Please design the stop that limits the opening of a vacuum pump's exhaust reed. Three 8 mm ports lie in a row at 16 mm pitch; the middle one is the datum. The reed is 0.2 mm spring steel, 45 mm wide. Its foot, whose top edge is 33 mm above the ports, is held by two M4 screws, 27 mm above the ports and 8 mm either side of centre. Three fingers leave the foot 20 mm above the ports, with 1.4 mm corner radii, and end 6.5 mm below the port centres.

Let the reed lift 2 mm at the ports, and keep its bending stress under 300 MPa. It may strike 144 times a second, in oil near 80 °C. Take 0.16 MPa over all three ports as the load, 24 N.

Everything sits in a well 52 mm wide and 9 mm deep, from 35 mm above the ports to 9 mm below, with 7 mm corner radii. Screw heads and washers need 4.5 mm of that depth. Yearly need: 3,000.

A sharp bend would crease the reed where it strikes, so the stop is a curve that the reed rolls onto. Its face has a 72 mm radius, which gives the reed 206,000 × 0.2 / (2 × 72) = 290 MPa. The curve turns through 9° and runs on straight, standing about 2 mm off the port centres. It ends 6.6 mm below them, so the finger tips are backed too.

The plate stays flat down to 18 mm above the ports. That clamps the corners between the fingers, where a bending reed would crack first.

At 2 mm thick, the section through the two 4.5 mm holes carries 24 N × 27 mm / 24 mm³ = 27 MPa, and the stop gives only about 0.03 mm at the ports. At 1 mm it would give eight times that, a tenth of the lift. Mild steel S235 is therefore enough. The blank is laser cut, pressed to the curve in a die that is cut tighter to allow for springback, and tumbled so that no burr scores the reed. It is too short for bending rolls.

The model, in FreeCAD:

```python
"""Reed stop. The reed rolls onto its curve as it lifts.

The origin is on the middle port's axis, at the reed's outer face. y runs down, z away from the ports.
"""

import FreeCAD as App
import Part
from FreeCAD import Vector
from math import cos, radians, sin


def polar(radius, angle, centre=(0, 0)):
    """(y, z) at an angle from +z, counted toward +y."""
    return centre[0] + radius * sin(radians(angle)), centre[1] + radius * cos(radians(angle))


CLEAR_M4 = 4.5
REED_W = 45
REED_FOOT = -33
REED_ROOT = -18
REED_SCREWS = [(-8, -27), (8, -27)]
STOP_T, STOP_BEND, STOP_R, STOP_L = 2, 9, 70, 13.5
Z = Vector(0, 0, 1)


def bore(shape, points, way, d, depth):
    """Flat-bottomed holes that go that way from the points."""
    return shape.cut([Part.makeCylinder(d / 2, depth, point, way) for point in points])


def side(point):
    """A (y, z) point on the stop's -x side."""
    return Vector(-REED_W / 2, *point)


centre = (REED_ROOT, STOP_T + STOP_R)

# underside, from the foot to the tip
low_foot = side((REED_FOOT, 0))
low_root = side((REED_ROOT, 0))
low_mid = side(polar(STOP_R + STOP_T, 180 - STOP_BEND / 2, centre))
low_bend = polar(STOP_R + STOP_T, 180 - STOP_BEND, centre)
low_tip = side(polar(STOP_L, 90 - STOP_BEND, low_bend))
low_bend = side(low_bend)

# top, from the foot to the tip
top_foot = side((REED_FOOT, STOP_T))
top_root = side((REED_ROOT, STOP_T))
top_mid = side(polar(STOP_R, 180 - STOP_BEND / 2, centre))
top_bend = polar(STOP_R, 180 - STOP_BEND, centre)
top_tip = side(polar(STOP_L, 90 - STOP_BEND, top_bend))
top_bend = side(top_bend)

profile = Part.Wire([
    Part.LineSegment(low_foot, low_root).toShape(),
    Part.Arc(low_root, low_mid, low_bend).toShape(),
    Part.LineSegment(low_bend, low_tip).toShape(),
    Part.LineSegment(low_tip, top_tip).toShape(),
    Part.LineSegment(top_tip, top_bend).toShape(),
    Part.Arc(top_bend, top_mid, top_root).toShape(),
    Part.LineSegment(top_root, top_foot).toShape(),
    Part.LineSegment(top_foot, low_foot).toShape(),
])
stop = Part.Face(profile).extrude(Vector(REED_W, 0, 0))
stop = bore(stop, [Vector(*at, 0) for at in REED_SCREWS], Z, CLEAR_M4, STOP_T)

result = stop
Part.show(result)
```
